Four motor cables come over the top of a robot's elbow and have to leave it forward, rising at 25°, so that they arch down to the motors without kinking. A bought feed-through guides them. I need its holder.

Datum is the midpoint between two M6 threads, 36 mm apart front to rear, in a flat cast pad of 64 x 40 mm. The feed-through's flange, 76 x 44, should seat with its centre 28 mm in front of the datum, 70 above it and 3.5 toward the robot's middle. Its body is 32 mm across and runs 118 mm back from the flange, and its nose, where the cables leave, reaches 66 mm forward; two M6 screws sit 62 apart along the flange's 76 mm side, which runs up and down. Cables may tug with 100 N. Falling scale shouldn't land on the body or the cables behind it. 600 a year.

Three faces are wanted: a foot, a sloping seat and a roof. One upright web with three flanges gives all of them from a single sheet, 3 mm S235, laser-cut, bent and painted.

The foot is 66 mm long, with two 6.6 mm holes. The front flange leans 25° and has a 33 mm hole for the feed-through and two for its screws. The top flange slopes down to the rear and runs 105 mm past the web there and 14 mm past it in front, 195 mm in all, so it covers the whole 118 mm body and the first of the cables. If it ended level with the web in front, scale would fall on the body through an 8 mm gap between roof and seat. Reaching 10 mm forward would close the gap but leave part of the seat's top edge bare, and that edge slopes back toward the body; at 14 mm the roof ends 2 mm in front of the seat, seen from above. Wherever it runs past the web it starts 5 mm from its bend, which is 2 mm outside the body; a start at 14 mm would leave a 7 mm strip of the body bare.

Each flange stands on an edge of its own, so there are no corners to weld. A sideways tug at the nose is the worst: it pulls 70 + 66 x sin 25° = 98 mm above the pad, and 100 N x 98 mm on the 52.8 x 3 mm section left beside the foot's holes gives 9,800/79 = 124 MPa, about half of S235's yield.

The part in CadQuery (millimetres):

```python
"""Top bracket. x runs to the rear, y up and z away from the robot's middle; the brief's datum lies at (196, 140, -24)."""

import math
import cadquery as cq


def polar(radius, angle, centre=(0, 0)):
    return (centre[0] + radius * math.cos(math.radians(angle)), centre[1] + radius * math.sin(math.radians(angle)))


CLEAR = {6: 6.6}
T = 3
BEND_RADIUS = 1.5 * T

TOP_BRACKET_Z = 140
TOP_SLOPE, TOP_PEAK = 25, (194, 248)
TOP_CORNERS = [
    (164, TOP_BRACKET_Z + 7.5),
    (230, TOP_BRACKET_Z + 7.5),
    *(polar(run, -TOP_SLOPE, TOP_PEAK) for run in (76, 0)),
    *(polar(run, 270 - TOP_SLOPE, TOP_PEAK) for run in (4, 86)),
]
FEED_D = 32
FEED_SEAT = (41, 23)
FEED_SCREWS = [(FEED_SEAT[0] - 31, FEED_SEAT[1]), (FEED_SEAT[0] + 31, FEED_SEAT[1])]


def folded(start, end, outline):
    """A flange folded towards -z along the web's edge from start to end; its outline starts where the bend ends."""
    start, end = cq.Vector(*start), cq.Vector(*end)
    edge = end - start
    out = edge.cross(cq.Vector(0, 0, 1)).normalized()
    bend = (
        cq.Workplane(cq.Plane(start, edge, out))
        .rect(edge.Length, T, centered=False)
        .revolve(90, (0, -BEND_RADIUS, 0), (1, -BEND_RADIUS, 0))
    )
    inside = start + out * BEND_RADIUS + cq.Vector(0, 0, -BEND_RADIUS)
    leaf = cq.Workplane(cq.Plane(inside, edge, out * -1)).placeSketch(outline).extrude(-T)
    return bend.union(leaf)


foot = (
    cq.Sketch()
    .polygon([(0, 0), (66, 0), (66, 32), (0, 32), (0, 0)])
    .vertices(">Y")
    .fillet(4)
    .reset()
    .push([(14, 19.5), (50, 19.5)])
    .circle(CLEAR[6] / 2, mode="s")
    .reset()
)

seat = (
    cq.Sketch()
    .polygon([(0, 0), (82, 0), (82, 46), (0, 46), (0, 0)])
    .vertices(">Y")
    .fillet(4)
    .reset()
    .push([FEED_SEAT])
    .circle((FEED_D + 1) / 2, mode="s")
    .reset()
    .push(FEED_SCREWS)
    .circle(CLEAR[6] / 2, mode="s")
    .reset()
)

# the roof, which runs past the web over the seat and over the cables
roof = (
    cq.Sketch()
    .polygon([(0, 0), (76, 0), (76, 5), (90, 5), (90, 44), (-105, 44), (-105, 5), (0, 5), (0, 0)])
    .vertices(cq.selectors.BoxSelector((-1, 4, -1), (77, 6, 1)))
    .fillet(3)
    .reset()
    .vertices(">X or <X")
    .fillet(4)
    .reset()
)

result = (
    cq.Workplane("XY")
    .polyline(TOP_CORNERS[:4] + TOP_CORNERS[5:])
    .close()
    .extrude(T)
    .union(folded(*TOP_CORNERS[:2], foot))
    .union(folded(*TOP_CORNERS[4:], seat))
    .union(folded(*TOP_CORNERS[2:4], roof))
)
```
